A welding robot's wire spool turns inside a round plastic housing that is open in front. The opening needs a lid that comes off at every spool change.

- Housing: flat rim, 332 mm inside and 360 mm outside.
- Spindle: a shoulder 40 mm across lies level with the rim, at its centre. From it rises a spigot, 14 mm across and 2 mm high, with an M8 thread.
- One M8 screw with a 24 mm washer holds the lid. The washer lands on the spigot.
- The spool's label and the remaining wire should be readable from outside.
- It keeps out dust and carries no load.
- 800 a year, plus spares, as lids get scratched.

Rim and shoulder lie in one plane, so the lid can be a flat disc and needs no mould. I cut it by laser from clear, extruded 1.5 mm acrylic, which leaves a clean edge with no further work and keeps spares cheap.

It is 360 mm across, flush with the rim's outside, so it rests on 14 mm of rim all round and no edge stands out to catch a sleeve. The middle lies on the spindle's shoulder, which keeps so thin a disc from sagging inwards.

The only hole is 14.5 mm, an easy fit over the 14 mm spigot. The washer covers the lid's edge and must land on metal, so the sheet has to be thinner than the spigot's 2 mm. Extruded 2 mm acrylic measures anything from 1.8 to 2.2 mm: a thick sheet would stand up to 0.2 mm above the spigot, the washer would clamp the acrylic, and a tight screw could crack it. Extruded 1.5 mm sheet strays by the same tenth, from 1.35 to 1.65 mm. The lid then has 0.35 to 0.65 mm of play under the washer, which a dust cover can bear. The sheet must be extruded, as cast sheet strays further. At 1.5 mm the disc bends more than twice as easily as at 2 mm, but it carries no load. There are no screws round the rim: one in the centre makes a spool change quick.

CAD program (CadQuery, mm):

```python
"""Reel lid. z runs outward along the spindle; the plane of rim and shoulder, on which the lid lies, is at z = 131."""

import cadquery as cq

REEL_FACE, REEL_RIM = 214, 345
REEL_LID_SHEET = 1.5  # extruded acrylic, 1.65 at most, so that the washer lands on the 2 mm high spigot
REEL_DEPTH, REEL_RIM_D = REEL_RIM - REEL_FACE, 360
REEL_SPIGOT_D = 14  # goes through the lid and takes the screw's force

result = (
    cq.Workplane("XY", origin=(0, 0, REEL_DEPTH))
    .circle(REEL_RIM_D / 2)
    .circle((REEL_SPIGOT_D + 0.5) / 2)
    .extrude(REEL_LID_SHEET)
)
```
